The blades of our switch hang on a 14 mm steel rod that swings about a pivot 42 mm away. This lever joins the rod's left end to the pivot, and the two must move as one.

Angles are from level, upward from the supply end. The rod stands at 63° at ON and 108° at OFF. The lever turns on a 14 mm journal, in a gap 10.6 mm wide.

It must also force stuck blades open. The handle's round drive arm, 13 mm thick, crosses the lever's plane 65 mm from the pivot toward the supply end. In opening, its centre rises to 38 mm above the pivot as the snap spring passes dead centre, and to 66 mm at OFF. Blades still at ON must be caught between those heights, never earlier. A 200 N pull on the handle gives about 570 N there, some 84 mm from the pivot.

The cover is 104 mm above the pivot. Yearly need: 1,200.

This is a link with a second task, so I add a finger to a plain lever and cut both from one plate.

The finger's striking edge lies 18.5° below the lever's centreline, which puts it at 44.5° while the blades are ON. At dead centre the drive arm's upper flank has reached about 36° and passes clear. At OFF it would be at 50°, so stuck blades are struck first, or they keep the handle short of OFF. The finger reaches 96 mm, beyond the point of contact and 8 mm short of the cover.

The plate is 10 mm thick because a 4 mm cross pin through lever and rod must lie inside it, with 3 mm of steel on each side. The rod end is squared to 24 mm, so the drill starts on a flat. Strength is no problem: the rod and pin holes leave a section modulus of 460 mm³, 45 mm from the push, so 570 x 45 / 460 = 56 MPa.

The outline is laser cut in S235. Pivot and rod holes are drilled to 14.1 mm for a closer fit than a cut edge gives. Zinc plating protects it.

CAD program (OpenSCAD, mm):

```openscad
// Kicker arm. A bail arm with a finger. If the blades stick, the drive arm meets it just past dead centre: it frees them, or the handle stays short of OFF.

$fn = 96;

ARM_T = 10;
PIVOT_D = 14;
PIVOT_HOLE = PIVOT_D + 0.1;
BAIL_D = 14;
BAIL_R = 42;
PIN_D = 4;
ARM_W = 24;
BAIL_HOLE = BAIL_D + 0.1;
KICK_ANGLE = -18.5;
KICK_R = 96;
eps = 0.01;

function polar(r, angle) = [r * cos(angle), r * sin(angle)];

module bail_arm_outline() {
    hull() {
        circle(d = ARM_W);
        translate([BAIL_R, 0]) circle(d = ARM_W);
    }
    translate([BAIL_R, 0])
        offset(r = 5) square(ARM_W - 2 * 5, center = true);
}

module finger_outline() {
    polygon([
        [BAIL_R + 7, -ARM_W / 2],
        polar(60, KICK_ANGLE),
        polar(KICK_R, KICK_ANGLE),
        polar(KICK_R, KICK_ANGLE + 5),
        [BAIL_R + 9, ARM_W / 2],
        [BAIL_R + 7, ARM_W / 2],
        [BAIL_R + 9, 0]
    ]);
}

difference() {
    linear_extrude(ARM_T)
        difference() {
            union() {
                bail_arm_outline();
                finger_outline();
            }
            circle(d = PIVOT_HOLE);
            translate([BAIL_R, 0]) circle(d = BAIL_HOLE);
        }
    translate([BAIL_R, 0, ARM_T / 2])
        rotate([90, 0, 0])
            cylinder(d = PIN_D, h = ARM_W + 2 * eps, center = true);
}
```
